A blotter's upper, negative electrode presses on wet papers of up to 175 x 160 mm with 100 N, at which it should bow by less than 0.3 mm, and with 210 N when overtightened; the ABS lid behind it adds little stiffness. Taking the centre of its lower face as datum, it hangs from four nylon M4 screws at x ±106, y ±95.5, with heads 8 mm across and 2.4 mm high that must hold it at least 1 mm off the opposite plate when empty (that plate stands 0.4 mm above the floor on which the heads land); an M4 terminal stud runs front to back at x 73.5, 8.5 mm up, against a tab face at y −113.2. The plate has 236 x 212 mm of room apart from the tab, sees buffer and 4 to 65 °C, carries 1.2 A, and is needed 1,000 times a year.

Stiffness decides this plate. In stainless 316, 228 x 208 x 2.66 mm, it bows about 0.2 mm as a beam over the 212 mm between its screws: 5 x 100 x 212³/(384 x 193,000 x 326). At 210 N it sees 210 x 212/(8 x 245) = 23 MPa. As the negative electrode it needs no platinum.

From 20 to 65 °C the lid outgrows the steel by 45 x 74e-6 x 143 = 0.5 mm at the screws. Holes of 5.5 mm leave 0.75 mm round each M4, and the 9.5 mm counterbores leave the heads the same. They are 0.9 mm deep, so the heads stand out 1.5 mm and keep the empty plates 1.1 mm apart.

The blank is laser-cut with its 9 mm tab, which bends up at a 2.7 mm radius. The 4.5 mm eye lies only 0.9 mm beyond the bend and would be pulled out of round, so it is drilled afterwards.

The model, in CadQuery:

```python
"""Cathode."""

import cadquery as cq

BOSS_X = 106
BOSS_Y = 95.5
CATHODE_T = 2.66
CATHODE_X = 228
CATHODE_Y = 208
CATHODE_BEND_R = 2.7
PLATE_R, TAB_W = 2, 9
EYE_D = 4.5  # clears the pin's M4 stud
PLATE_HOLE = 5.5  # lets the warm lid grow past the cathode
SINK_D, SINK_DEPTH = 9.5, 0.9  # what stands out of the nylon heads keeps the empty plates 1.1 apart
MINUS_X, MINUS_Y, MINUS_RISE = 73.5, -113.2, 8.5
CORNERS = [(sx * BOSS_X, sy * BOSS_Y) for sx in (-1, 1) for sy in (-1, 1)]

# y and z of the axis that the plate's tab is bent about
bend_y = MINUS_Y + CATHODE_T + CATHODE_BEND_R
bend_z = CATHODE_T + CATHODE_BEND_R

# The plate and the root of its tab, as far as the bend
tab_root = (
    cq.Workplane("XY")
    .center(MINUS_X, bend_y / 2)
    .rect(TAB_W, -bend_y)
    .extrude(CATHODE_T)
)
plate = (
    cq.Workplane("XY")
    .rect(CATHODE_X, CATHODE_Y)
    .extrude(CATHODE_T)
    .union(tab_root)
    .edges("|Z")
    .filter(lambda e: e.Center().y > bend_y + 1)
    .fillet(PLATE_R)
    .faces("<Z")
    .workplane(origin=(0, 0, 0))
    .pushPoints(CORNERS)
    .cboreHole(PLATE_HOLE, SINK_D, SINK_DEPTH)
)

bend = (
    cq.Workplane("XZ", origin=(MINUS_X, bend_y, 0))
    .center(0, CATHODE_T / 2)
    .rect(TAB_W, CATHODE_T)
    .revolve(90, (0, bend_z - CATHODE_T / 2), (-1, bend_z - CATHODE_T / 2))
)

# The round-ended tab from its root to its eye
tab = (
    cq.Workplane("XZ", origin=(MINUS_X, MINUS_Y, 0))
    .moveTo(-TAB_W / 2, bend_z)
    .lineTo(-TAB_W / 2, MINUS_RISE)
    .threePointArc((0, MINUS_RISE + TAB_W / 2), (TAB_W / 2, MINUS_RISE))
    .lineTo(TAB_W / 2, bend_z)
    .close()
    .moveTo(0, MINUS_RISE)
    .circle(EYE_D / 2)
    .extrude(-CATHODE_T)
)

result = plate.union(bend).union(tab)
```
